The foot is the bottom of a suction pool cleaner: dirt and water enter through it. Datum: its centre on the floor, z up, y the way the 45° tubes lean.

- Wear ring, stretched on from below: moulded bore 102.6 mm, to be opened by 1.4 mm; groove 0.7 mm deep, square upper face at z 13.15. Pull up to 310 N.
- Turning seal under the foot's edge: hole 112.2 mm, top at z 15.6.
- Valve body, bonded on top at z 41 to 43. Its nose and 66 mm wide fins (z 49, 61, 73, 85) run on into the foot; its 51 mm wide rear seat dips into the roof.
- A valve plate 41.7 mm wide over its barbs passes up through the foot.
- Two wings: hinges at x ±46, z 51.5, on 4 mm pins; knuckle gaps 5.8 mm at y −7, 5, 17; stop at 48°.
- Side inlets, 350 mm² each.
- Mould cores draw only square to each other.
- Chlorinated water; 50,000 a year.

The hardest demand is the ring's 310 N, so the foot ends in a 104 mm spigot with a bead 0.7 mm high. The bead is ramped for the way on and square on top. Its ledge of π × (52.7² − 52²) = 230 mm² then carries 1.3 N/mm².

Above it a 119 mm flange covers the seal's inner edge by 3.4 mm all round. The neck has walls of about 3 mm, and a 30 × 12 mm window on each side gives the inlet area.

Injection moulded TPU is tough against knocks and can be solvent welded to the valve body. It must be a polyether grade, of 60 Shore D: polyester grades break down in water. One core forms the mouth from below, another the roof from above, and the mould halves draw sideways for neck, fins and windows. On each side a pin, drawn out to the rear along y, leaves the hinge bores.

A notch in the roof takes the rear seat and so centres the body. Three closed lugs per side, bored 3.85 mm, grip each hinge pin, and a ramp between them meets the lifted wing flat.

CAD program (CadQuery, mm):

```python
"""Foot."""

from math import atan2, cos, degrees, hypot, radians, sin, tan
import cadquery as cq

LEAN = 45
TUBE_ORIGIN_Z = 42
DRAFT = 1
APEX_T = 112
APEX_R = 4
NOTCH_R = APEX_R + 0.15
SEAT_ANGLE = 25  # each side of the tubes' direction
CHAMBER_TOP_Z = 128
CHAMBER_NOSE = (-51, -1.5, 36)  # y at the floor, y at the top, radius
THROAT_HALF = (21.6, 19.8)  # at the floor and at the apex's height: clears the barbs
HOUSING_HALF = 22
HOUSING_WALL = 3.2
FINNED_HALF = 25.5
FINNED_NOSE = (-58.5, -9, 31)  # y at the floor, y at the chamber's top, radius
FIN_HALF = 33
FIN_THICK = 3.6
FINS = ((85, -33, 98), (73, -40, 88), (61, -46, 77), (49, -51, 66))  # z, front y, rear y
ROOF_R = 53
ROOF_Z = 41
ROOF_RISE = 2.6
NOSE_DEPTH = 14.8  # of the nose that belongs to the foot
SEAT_END_T = 26  # the main body carries the rear seat on to here, measured along the tubes
FLANGE_R = 59.5
FLANGE_Z = 16
SPIGOT_R = 52
SPIGOT_Z = 10.5
BEAD = 0.7  # ramped for the way on; the wear ring hangs on its square back
BEAD_Z = (11.6, 13)
MOUTH_R = 49
SIDE_OPENING = (30, 12, 28.5)  # width, height, z
PIP_R = 2.5
NOSE_PIP = (26.5, -17.5, 78)  # x of its face, y, z
HINGE_X = 46
HINGE_Z = 51.5
HINGE_PIN = (4, 45, -20)  # ISO 2338 pin: diameter, length, y of its front end
HINGE_GRIP = 0.15  # on the diameter, in the foot's lugs
HINGE_PLAY = 0.4
LUG_YS = (-7, 5, 17)
LUG_WIDTH = 5
LUG_R = 5.5
KNUCKLE_R = 4.7
KNUCKLE_Y = (-24, 26)
HEEL = (11, 1.5, 2.7)  # length behind the pin, underside below it, top above it
WING_LIFT = 48
TUBES = cq.Plane(origin=(0, 0, TUBE_ORIGIN_Z), xDir=(1, 0, 0), normal=(0, cos(radians(LEAN)), sin(radians(LEAN))))


def polar(angle, radius):
    return radius * cos(radians(angle)), radius * sin(radians(angle))


def turned(points):
    """A solid of revolution about z, from (radius, height)."""
    return cq.Workplane("XZ").polyline(points).close().revolve(360, (0, 0, 0), (0, 1, 0))


def lengthwise(points):
    """An (x, z) outline extruded to both sides in y."""
    return cq.Workplane("XZ", origin=(0, 300, 0)).polyline(points).close().extrude(600)


def lens(half, low, high):
    """A layer from low to high that thins toward both sides in x by the draft."""
    fall = half * tan(radians(DRAFT))
    return lengthwise([(-half, low + fall), (0, low), (half, low + fall), (half, high - fall), (0, high), (-half, high - fall)])


def wedge(tip_r, length, x):
    """A wedge across x that opens down the tubes from a round tip at the apex."""
    plane = cq.Plane(origin=TUBES.toWorldCoords((x, 0, APEX_T)), xDir=TUBES.yDir, normal=(1, 0, 0))
    touch = polar(SEAT_ANGLE, tip_r)
    far = (touch[0] + length * sin(radians(SEAT_ANGLE)), touch[1] - length * cos(radians(SEAT_ANGLE)))
    return (
        cq.Workplane(plane)
        .moveTo(*touch)
        .threePointArc((0, tip_r), (-touch[0], touch[1]))
        .lineTo(-far[0], far[1])
        .lineTo(*far)
        .close()
    )


def nosed(z, half, front, radius):
    """A level section of the valve housing: a round nose and two flat sides."""
    corner = front + radius - (radius**2 - half**2) ** 0.5
    return (
        cq.Workplane("XY", origin=(0, 0, z))
        .moveTo(half, corner)
        .threePointArc((0, front), (-half, corner))
        .lineTo(-half, 140)
        .lineTo(half, 140)
        .close()
    )


def nose_front(z):
    low, top, _ = FINNED_NOSE
    return low + (top - low) * z / CHAMBER_TOP_Z


def behind(y):
    """All of the throat's surroundings from y on to the rear."""
    return cq.Workplane("XY").box(60, 200, 300, centered=(True, False, True)).translate((0, y, 0))


def throat():
    """The chamber's way on down, behind the foot's nose and through its roof."""
    (low_y, top_y, radius), (low, top) = CHAMBER_NOSE, THROAT_HALF
    sections = [nosed(0, low, low_y, radius).val(), nosed(CHAMBER_TOP_Z, top, top_y, radius).val()]
    return cq.Workplane(obj=cq.Solid.makeLoft(sections)).cut(behind(MOUTH_R - 12))


def throat_rear():
    """The end of the rear seat, which leans out over the foot's mouth."""
    half = THROAT_HALF[0] - 0.7
    return (
        wedge(NOTCH_R, 300, -30)
        .extrude(60)
        .intersect(lengthwise([(-half, 5), (half, 5), (half + 0.6, ROOF_Z + 5), (-half - 0.6, ROOF_Z + 5)]))
        .intersect(behind(MOUTH_R - 14))
    )


def foot_room():
    return turned([(0, 0), (MOUTH_R + 0.1, 0), (MOUTH_R + 0.1, SPIGOT_Z - 1), (MOUTH_R - 0.3, FLANGE_Z + 4), (MOUTH_R - 4, ROOF_Z - 3), (0, ROOF_Z - 1.5)])


def seat_notch():
    """The notch in the foot's rear that takes the end of the rear seat and centres the main body."""
    low, top = FINNED_HALF + 0.03, FINNED_HALF + 0.3
    beyond = cq.Workplane(TUBES).workplane(offset=SEAT_END_T).rect(100, 200).extrude(100)
    return lengthwise([(-low, FLANGE_Z + 5), (low, FLANGE_Z + 5), (top, ROOF_Z + 6), (-top, ROOF_Z + 6)]).intersect(beyond)


def foot_side():
    """All that lies on the foot's side of the seam: under the roof's top, and the nose up to the top fin."""
    reach, top = ROOF_R + 12, FINS[0][0] + FIN_THICK / 2 + 0.3
    back = [(nose_front(z) + NOSE_DEPTH, z) for z in (ROOF_Z - 5, top)]
    nose = (
        cq.Workplane("YZ")
        .polyline([*back, (-reach + 5, top), (-reach + 5, ROOF_Z - 5)])
        .close()
        .extrude(FIN_HALF + 2, taper=DRAFT)
        .mirror("YZ", union=True)
    )
    return (
        turned([(0, 0), (reach, 0), (reach, ROOF_Z + ROOF_RISE * (1 - reach / ROOF_R)), (8, ROOF_Z + ROOF_RISE * (1 - 8 / ROOF_R)), (0, ROOF_Z + ROOF_RISE * (1 - 8 / ROOF_R))])
        .union(nose)
        .cut(seat_notch())
    )


def fin(z, front, rear):
    return (
        cq.Workplane("XY", origin=(0, 0, z - 5))
        .moveTo(FIN_HALF, front + FIN_HALF)
        .threePointArc((0, front), (-FIN_HALF, front + FIN_HALF))
        .lineTo(-FIN_HALF, rear)
        .lineTo(FIN_HALF, rear)
        .close()
        .extrude(10)
        .edges("|Z and >Y")
        .fillet(15)
        .intersect(lens(FIN_HALF + 1, z - FIN_THICK / 2, z + FIN_THICK / 2))
        .edges()
        .filter(lambda edge: edge.Length() > FIN_THICK + 1 and abs(edge.Center().x) > 0.1)
        .fillet(1)
    )


def hinge_bore(d, front, rear):
    """A hole along the right wing's hinge."""
    return cq.Workplane("XZ", origin=(HINGE_X, rear, HINGE_Z)).circle(d / 2).extrude(rear - front)


def lifted(x, z):
    """Where a point of the right wing, given from its hinge, lies when the wing is right up."""
    dx, dz = polar(degrees(atan2(z, x)) + WING_LIFT, hypot(x, z))
    return HINGE_X + dx, HINGE_Z + dz


def hinge_lugs():
    """Three closed eyes on the foot's roof, and between them the ramp on which the lifted wing's heel lands flat."""
    length, under, _ = HEEL
    clear, base = KNUCKLE_R + HINGE_PLAY, ROOF_Z - 2.5
    toe, crest = lifted(-length - 3, -under), lifted(-(clear**2 - under**2) ** 0.5, -under)
    first, last = LUG_YS[0] - LUG_WIDTH / 2, KNUCKLE_Y[1]
    half = LUG_WIDTH / 2
    drafted = (
        cq.Workplane("YZ")
        .polyline([(-half - 0.1, base), (half + 0.1, base), (half - 0.15, HINGE_Z + LUG_R + 1), (0.15 - half, HINGE_Z + LUG_R + 1)])
        .close()
        .extrude(100)
    )
    eye = (
        cq.Workplane("XZ", origin=(0, LUG_WIDTH, 0))
        .moveTo(HINGE_X - LUG_R, HINGE_Z)
        .threePointArc((HINGE_X, HINGE_Z + LUG_R), (HINGE_X + LUG_R, HINGE_Z))
        .lineTo(HINGE_X + LUG_R + 0.2, base)
        .lineTo(toe[0] - 0.5, base)
        .close()
        .extrude(2 * LUG_WIDTH)
        .intersect(drafted)
    )
    ramp = [(toe[0], base), toe, crest, (HINGE_X - 0.7, HINGE_Z - clear - 0.3), (HINGE_X - 0.5, base)]
    lugs = cq.Workplane("XZ", origin=(0, last, 0)).polyline(ramp).close().extrude(last - first - 1)
    for y in LUG_YS:
        lugs = lugs.union(eye.translate((0, y, 0)))
    return lugs.cut(hinge_bore(HINGE_PIN[0] - HINGE_GRIP, *KNUCKLE_Y))


def valve_housing():
    """The outside of housing and fins, which the main (valve) body and the foot share."""
    top_z, top_front, _ = FINS[0]
    sections = [nosed(z, FINNED_HALF, nose_front(z), FINNED_NOSE[2]).val() for z in (FLANGE_Z + 1.5, top_z)]
    upper = nosed(top_z - 0.5, HOUSING_HALF, top_front + 4, FIN_HALF - 2).extrude(CHAMBER_TOP_Z + 5 - top_z)
    seats = [wedge(NOTCH_R + HOUSING_WALL + 0.4, 200, 0).val(), wedge(NOTCH_R + HOUSING_WALL - 0.2, 200, FIN_HALF).val()]
    housing = (
        cq.Workplane(obj=cq.Solid.makeLoft(sections))
        .union(upper)
        .intersect(cq.Workplane(obj=cq.Solid.makeLoft(seats, True)).mirror("YZ", union=True))
    )
    for row in FINS:
        housing = housing.union(fin(*row))
    return housing


def make_foot():
    """Its mouth and the ducts are cored 45 degrees apart, so it is moulded apart from the main body and bonded on."""
    bead_low, bead_top = BEAD_Z
    # Spigot with the wear ring's bead, flange over the seal, flared neck and roof
    foot = turned([(0, SPIGOT_Z), (SPIGOT_R - 0.6, SPIGOT_Z), (SPIGOT_R, bead_low), (SPIGOT_R + BEAD, bead_top - 0.4), (SPIGOT_R + BEAD, bead_top), (SPIGOT_R, bead_top),
                   (SPIGOT_R, FLANGE_Z), (FLANGE_R, FLANGE_Z + 0.3), (FLANGE_R, FLANGE_Z + 2.6), (SPIGOT_R + 2, FLANGE_Z + 4), (SPIGOT_R - 1, FLANGE_Z + 8), (MOUTH_R - 0.8, ROOF_Z - 4),
                   (ROOF_R, ROOF_Z - 3.5), (ROOF_R, ROOF_Z + 0.5), (0, ROOF_Z + ROOF_RISE + 0.5)])
    foot = foot.union(valve_housing()).intersect(foot_side())
    lugs = hinge_lugs()
    foot = foot.union(lugs).union(lugs.mirror("YZ"))
    pip_x, pip_y, pip_z = NOSE_PIP
    foot = foot.union(cq.Workplane("YZ", origin=(-pip_x, pip_y, pip_z)).circle(PIP_R).extrude(2 * pip_x))
    # Side openings under the wings
    width, height, z = SIDE_OPENING
    opening = (
        cq.Workplane("YZ", origin=(HOUSING_HALF + 8, 0, z))
        .placeSketch(cq.Sketch().rect(width, height).vertices().fillet(3))
        .extrude(30, taper=-DRAFT)
    )
    foot = foot.cut(opening).cut(opening.mirror("YZ"))
    for room in (foot_room(), throat(), throat_rear()):
        foot = foot.cut(room)
    return foot


result = make_foot()
```
